In a water-fed spindle that turns at 8,000 rpm, springs hold the tool by a hollow draw tube. This nut loads the springs and is pressed down to free the tool. z runs up from its lower face, on the spring stack.
- Springs: outside 31.5 mm, inside 16.3 mm; 8.6 kN at work, 12 kN released.
- Draw tube: M14 x 1.5, 22 mm long, from below.
- The nut slides in a 33 mm bore that ends at z = 25, and moves down 7 mm.
- A rotary union seats on the top at z = 47: M16 x 1.5 left-hand, with a pilot 18 mm in diameter and 5 mm long, 16 mm overall. It must run true.
- A fork presses on the top with up to 17.6 kN. Its two legs are 25 mm wide and stand 24 to 33 mm from the axis.
- Water runs through; 60 a year.

Water rules out plain steel, and the threads and sliding fit want something harder than 304, so it is turned from 420 stainless bar.

The lower part is a spigot of 32.96 mm, which slides in the bore with 0.04 mm of play and covers the springs. Above it a flange of 66 mm reaches as far out as the fork's legs. It begins at z = 34, so after 7 mm of travel it still clears the shaft's end by 2 mm. At 13 mm thick it sees 17.6 kN / (π x 33 x 13) = 13 MPa in shear, and about 45 MPa under the legs.

The union whips if its pilot runs out, so that seat is bored with the nut held by its finished spigot. The two threaded holes run into each other and leave the water a clear way. Two 6.6 mm holes in the flange take a pin spanner, since the round nut has no flats.

The model, in build123d:

```python
"""Draw nut. Loads the springs, slides in the shaft's guide and centres the rotary union by its pilot (M16 x 1.5, left-hand)."""

import math
from build123d import *

UP = (0, 0, 1)


def ring(diameter, count, first=0):
    """Places on a bolt circle."""
    turns = [math.radians(first + 360 * k / count) for k in range(count)]
    return [(diameter / 2 * math.cos(a), diameter / 2 * math.sin(a)) for a in turns]


CLEAR = {3: 3.4, 4: 4.5, 5: 5.5, 6: 6.6, 8: 9, 10: 11, 12: 13.5, 16: 17.5}
LEAD_IN = 0.5
DRAW_THREAD_D = 14
FINE = 1.5
DRAW_NUT_THREAD = 22  # the nut starts on it while the springs are still free
DRAW_GUIDE = 33
DRAW_NUT_D = 66
DRAW_NUT_L = 47
DRAW_FLANGE_T = 13
DRAW_NUT_PINS = ring(41, 2, 90)
UNION_THREAD_D = 16
UNION_PILOT = 18
UNION_PILOT_L = 5
UNION_STUD = 16


def facing(way, points):
    """A place at each point, with its z axis along way."""
    return [Plane(p, z_dir=way).location for p in points]


def sink(profile, way, points):
    """Holes of a turned profile (radius, depth), entered from way."""
    outline = [(0, 0, 0), *((r, 0, -depth) for r, depth in profile)]
    outline += [(0, 0, outline[-1][2])] * (outline[-1][0] > 0)
    with Locations(*facing(way, points)):
        add(Solid.revolve(Face(Wire.make_polygon(outline)), 360, Axis.Z), mode=Mode.SUBTRACT)


def drill(d, depth, way, points):
    sink([(d / 2, 0), (d / 2, depth)], way, points)


def outline(points):
    with BuildSketch() as sketch:
        Polygon(*points, align=None)
    return sketch.sketch


def turned(profile):
    """Revolves a profile (radius, z) about the z axis."""
    revolve(Plane.XZ * outline(profile), Axis.Z)


spigot, r, top, under, c = (DRAW_GUIDE - 0.04) / 2, DRAW_NUT_D / 2, DRAW_NUT_L, DRAW_NUT_L - DRAW_FLANGE_T, LEAD_IN
port, deep = top - UNION_STUD - 2.5, DRAW_NUT_THREAD + 2.5
inside = [(UNION_PILOT + 2 * c, top), (UNION_PILOT, top - c), (UNION_PILOT, top - UNION_PILOT_L - 1), (UNION_THREAD_D, top - UNION_PILOT_L - 1), (UNION_THREAD_D, port),
          (UNION_THREAD_D - FINE, port), (UNION_THREAD_D - FINE, port - 3), (DRAW_THREAD_D - FINE, port - 3), (DRAW_THREAD_D - FINE, deep), (DRAW_THREAD_D, deep), (DRAW_THREAD_D, 0)]
with BuildPart() as nut:
    turned([(spigot - c, 0), (spigot, c), (spigot, under), (r, under), (r, top - c), (r - c, top), *[(d / 2, z) for d, z in inside]])
    drill(CLEAR[6], DRAW_FLANGE_T, UP, [(x, y, top) for x, y in DRAW_NUT_PINS])  # for a pin spanner

result = nut.part
```
